Inside each wheel drive of a window cleaning robot, an intermediate gear runs on a fixed 3 mm steel pin and passes torque from an acetal worm wheel to the output gear. The output gear has 50 teeth of module 1 at 20°, shifted by -0.4, is 8 mm wide and lies 30 mm from the pin; it must turn five times slower than this part. Taking the worm wheel's underside as datum, the output gear's teeth lie 0.7 to 8.7 mm below it, and the worm wheel, 6 mm thick, will be moulded round this part above it. Fixed faces lie 9.1 mm below the datum and 6.5 mm above it. It turns at 120 rpm in grease, with up to 92 N at the teeth when the robot stalls against a window frame; 200,000 are needed a year.

Five to one against 50 teeth means ten teeth. A plain ten-tooth gear would be badly undercut, and the partner's shift of -0.4 lets me give this one +0.4, which almost cures it and thickens the root.

With 92 N on 8 mm of face and a form factor near 0.3, the root sees about 38 MPa in a stall. Wiping at the drive's rated 1.5 N m on the output gear puts 60 N there, so 25 MPa each time a tooth passes. Acetal would have little in hand against fatigue at that; brass doesn't mind, and it also runs well on a greased steel pin.

The teeth are 8.9 mm long, so they reach past the other gear at both ends. Above the shoulder a 7 mm hub, 6 mm long, is knurled against turning and has a groove, 2 mm wide and 0.3 mm deep, against sliding out of the plastic. Total length is 14.9 mm. Hub, blank and the 3.07 mm reamed bore are turned from bar in one set-up, and the teeth are hobbed true to the bore.

The model, in OpenSCAD:

```openscad
// Pinion.

$fn = 96;

SPUR_M = 1;
PINION_TEETH = 10;
SHIFT = 0.4;
PINION_HUB_D = 7;                         // knurled and grooved; the worm wheel is moulded round it
PIN_BORE = 3.07;
PINION_Z = 32.6;
WORM_WHEEL_Z = 41.5;
WORM_WHEEL_W = 6;
BUSH_GROOVE = [2, 0.3];

FLANK_STEPS = 16;
eps = 0.01;


function involute(a) = tan(a) - a * PI / 180;

function turn(p, a) = [p.x * cos(a) - p.y * sin(a), p.x * sin(a) + p.y * cos(a)];

// Weight of point i at t, for a cubic that passes point j at knots[j].
function weight(knots, i, t) =
    let (w = [for (j = [0:3]) j == i ? 1 : (t - knots[j]) / (knots[i] - knots[j])])
    w[0] * w[1] * w[2] * w[3];

// A smooth curve through four points, spaced by their chords.
function curve(p, steps) =
    let (
        a = norm(p[1] - p[0]),
        b = a + norm(p[2] - p[1]),
        c = b + norm(p[3] - p[2]),
        knots = [0, a, b, c]
    )
    [for (n = [0:steps])
        let (t = c * n / steps)
        p[0] * weight(knots, 0, t) + p[1] * weight(knots, 1, t)
        + p[2] * weight(knots, 2, t) + p[3] * weight(knots, 3, t)];


// Involute teeth at 20 degrees, the first one on +x.
module gear_outline(m, teeth, shift = 0) {
    alpha = 20;
    pitch = m * teeth / 2;
    base = pitch * cos(alpha);
    tip = pitch + m * (1 + shift);
    root = pitch - m * (1.25 - shift);
    thick = m * (PI / 2 + 2 * shift * tan(alpha));
    start = max(root, base);
    radii = [root, for (k = [1:3]) start + (tip - start) * k / 3];
    flank = curve([for (r = radii)
        let (half = thick / (2 * pitch) + involute(alpha) - involute(acos(min(base / r, 1))))
        turn([r, 0], half * 180 / PI)], FLANK_STEPS);
    tooth = [
        for (p = flank) [p.x, -p.y],
        for (n = [FLANK_STEPS:-1:0]) flank[n]
    ];
    polygon([for (k = [0:teeth - 1]) for (p = tooth) turn(p, k * 360 / teeth)]);
}


// The outside of an insert, from foot to top: two knurled lands and a groove between them.
function knurled_skin(d, z0, z1) =
    let (r = d / 2, wide = BUSH_GROOVE[0], deep = BUSH_GROOVE[1], mid = (z0 + z1) / 2)
    [[r, z0], [r, mid - wide / 2], [r - deep, mid - wide / 2],
     [r - deep, mid + wide / 2], [r, mid + wide / 2], [r, z1]];


module pinion() {       // brass, its shoulder at z = 0; it runs greased on the steel pin
    r = PIN_BORE / 2;
    foot = PINION_Z - WORM_WHEEL_Z;
    top = WORM_WHEEL_W;
    difference() {
        union() {
            translate([0, 0, foot])
                linear_extrude(-foot)
                    gear_outline(SPUR_M, PINION_TEETH, SHIFT);
            rotate_extrude()
                polygon([
                    [0, -eps], [PINION_HUB_D / 2, -eps],
                    each knurled_skin(PINION_HUB_D, 0, WORM_WHEEL_W),
                    [0, top]
                ]);
        }
        rotate_extrude()
            polygon([
                [0, foot - eps], [r, foot - eps], [r, top - 0.3],
                [r + 0.3 + eps, top + eps], [0, top + eps]
            ]);
    }
}

pinion();
```
